We need the link between a process tube's neck and the steam torch behind it. Measure x along the tube's axis toward the torch, from the centre of the 35 mm ball on the neck. The torch's socket for a 28 mm ball is centred at x = 55 mm, and its passage is 14 mm wide.

A 6.35 mm hose with nitrogen or dopant vapour joins from below. Pinch clamps hold both joints. The first bears on your socket's shoulder at 30.5 mm diameter and needs the room up to x = 19. The second grips a 19 mm neck behind the 28 mm ball and needs the room from x = 42.

Hot steam and oxygen pass through to bare wafers, so no metal may touch the hot gas. The tube grows 9 mm when hot and pushes link and torch along, and the joints must swivel to follow. Make 80 a year.

The gas goes straight to the wafers and is hot, so the link is quartz glass. It is worked from tube in the flame, which needs no mould, and then annealed to take out the stress of that work.

A spherical socket of 35.1 mm takes the tube's ball, and a 28 mm ball stands 55 mm further on. Two ball joints let the link tilt at either end, so a neck slightly out of line doesn't bend the glass.

The 14 mm bore runs through at the torch's own width. With the 19 mm neck that the clamp needs, it leaves a 2.5 mm wall. The socket's rim is about 3.5 mm thick, and its outside tapers from 42 mm to the neck, which gives the first clamp its shoulder.

The side port is 6.35 mm outside and 4 mm inside, and points down to the hose. At x = 30 it stands about 8 mm clear of one clamp and 9 mm clear of the other.

The model, in OpenSCAD:

```openscad
/* Neck adapter. */

$fn = 96;
eps = 0.01;

BALL_X = 92;
BALL_D = 35;
// ball joint 28/15
SMALL_BALL_X = 147;
SMALL_BALL_D = 28;
SMALL_NECK_D = 19;
SIDE_PORT_X = 122;

ADAPTER_BALL = SMALL_BALL_X - BALL_X;
ADAPTER_BORE = 14;
SOCKET_WALL = 3.5;
BALL_FACE = 10;
SIDE_PORT_L = 40;
ADAPTER_SOCKET = [
    [0, BALL_D + 2 * SOCKET_WALL],
    [12, BALL_D + 2 * SOCKET_WALL],
    [21, SMALL_NECK_D]
];

port = [SIDE_PORT_X - BALL_X, 0];

// A closed profile of [along, diameter], revolved about x.
module turned(profile) {
    rotate([0, 90, 0])
        rotate_extrude()
            polygon([for (p = profile) [p[1] / 2, p[0]]]);
}

module ball_at(x, d) {
    translate([x, 0, 0])
        rotate([0, 90, 0])
            sphere(d = d);
}

module adapter() {
    difference() {
        union() {
            turned(concat(
                [[0, 0]],
                ADAPTER_SOCKET,
                [[ADAPTER_BALL, SMALL_NECK_D], [ADAPTER_BALL, 0]]
            ));
            ball_at(ADAPTER_BALL, SMALL_BALL_D);
            translate([port[0], port[1], -SIDE_PORT_L])
                cylinder(d = 6.35, h = SIDE_PORT_L);
        }
        ball_at(0, BALL_D + 0.1);
        translate([ADAPTER_BALL + BALL_FACE, -20, -20])
            cube([SMALL_BALL_D - BALL_FACE, 40, 40]);
        translate([-eps, 0, 0])
            rotate([0, 90, 0])
                cylinder(d = ADAPTER_BORE, h = ADAPTER_BALL + BALL_FACE + 2 * eps);
        translate([port[0], port[1], -SIDE_PORT_L - eps])
            cylinder(d = 4, h = SIDE_PORT_L + eps);
    }
}

adapter();
```
